The tilting fork cradle of our stacker has two upright arms, and this part ties them together. 300 a year.

Datum: the axis of the upper shaft, on which the cradle swings. The arms' inner faces are 448 apart, and their front edges lie 38 ahead of the axis, towards the mast. The side-shift cylinder lies across the truck between the arms, 164 below the axis, and comes 25 ahead of it. A valve block on the carriage, which doesn't swing, reaches to 57 ahead of the axis, from 189 to 279 below it. The cradle's lower end swings up to 2° towards that block. Hoses and cables cross between the arms, down to 80 below the axis, and a rod eye fills the space from 311 down.

Worst load: the shift cylinder drives against its end stop and forces the arms apart with 23 kN, in line with the axis.

What room there is lies between the shift cylinder and the valve block. A 10 mm plate flush with the arms' front edges fits it unloaded: 3 mm clear of the cylinder behind, and about 10 mm clear of the block when the cradle has swung its 2°.

The web is 448 long and 170 high, from 89 to 259 below the shaft, so hoses pass over it and the rod eye turns beneath.

The 23 kN pulls 33 mm behind such a plate's middle and so bends it as well: 759 N m on 170 x 10 mm gives 268 MPa, plus 14 MPa of plain tension. That ignores any help from the shafts. S355, with a yield of 355, bears it; mild steel, with 235, would not.

But 10 mm is too limber: again without the shafts' help, the 759 N m bow its middle about 6 mm back, and the cylinder is only 3 mm away. So the web is 15 mm thick, with the extra 5 mm in front, proud of the arms' edges: it bows 2 mm, which leaves 1 mm to the cylinder, and still clears the valve block by 5 mm. The 23 kN then pulls 35.5 mm behind its middle, and the 817 N m give 128 MPa, plus 9 MPa of tension. Mild steel would bear that too, but the plate stays S355, like the arms.

It is a laser-cut rectangle, welded to both arms.

The part in build123d (millimetres):

```python
"""Cradle web. x runs across from the truck's middle and y up from the floor, with the upper shaft's axis at y = 459; z runs towards the mast from the plate's rear face, 28 ahead of that axis, to its front face, 5 proud of the arms."""

from build123d import *

LEG_IN = 385
RAIL_H, RAIL_WALL, LEG_WALL = 45, 18, 16
RAIL_BACK = LEG_IN + RAIL_H
AXLE_IN = RAIL_BACK - LEG_WALL
STACK = 30
LEG_STACK = 32
PLATE_T = 20
REACH_OUT = AXLE_IN - LEG_STACK
REACH_IN = REACH_OUT - PLATE_T
MAST_OUT = REACH_IN
INNER_OUT = MAST_OUT - RAIL_WALL - STACK
CARRIAGE_OUT = INNER_OUT - RAIL_WALL - STACK
CARRIAGE_IN = CARRIAGE_OUT - PLATE_T
CRADLE_SHIM, CRADLE_WEB_T, CRADLE_WEB_Z = 2, 15, (200, 370)  # shims between carriage and cradle take up what these two weldments stray
CRADLE_OUT = CARRIAGE_IN - CRADLE_SHIM
CRADLE_IN = CRADLE_OUT - PLATE_T


def block(x, y, z, radius=0, along=Axis.Z, mode=Mode.ADD):
    """A block between two values of each coordinate, its edges along one axis rounded."""
    solid = Solid.make_box(*(abs(b - a) for a, b in (x, y, z)), Plane((min(x), min(y), min(z))))
    add(solid.fillet(radius, solid.edges().filter_by(along)) if radius else solid, mode=mode)


def both_ways(half):
    return (-half, half)


with BuildPart() as web:
    block(both_ways(CRADLE_IN), CRADLE_WEB_Z, (0, CRADLE_WEB_T))

result = web.part
```
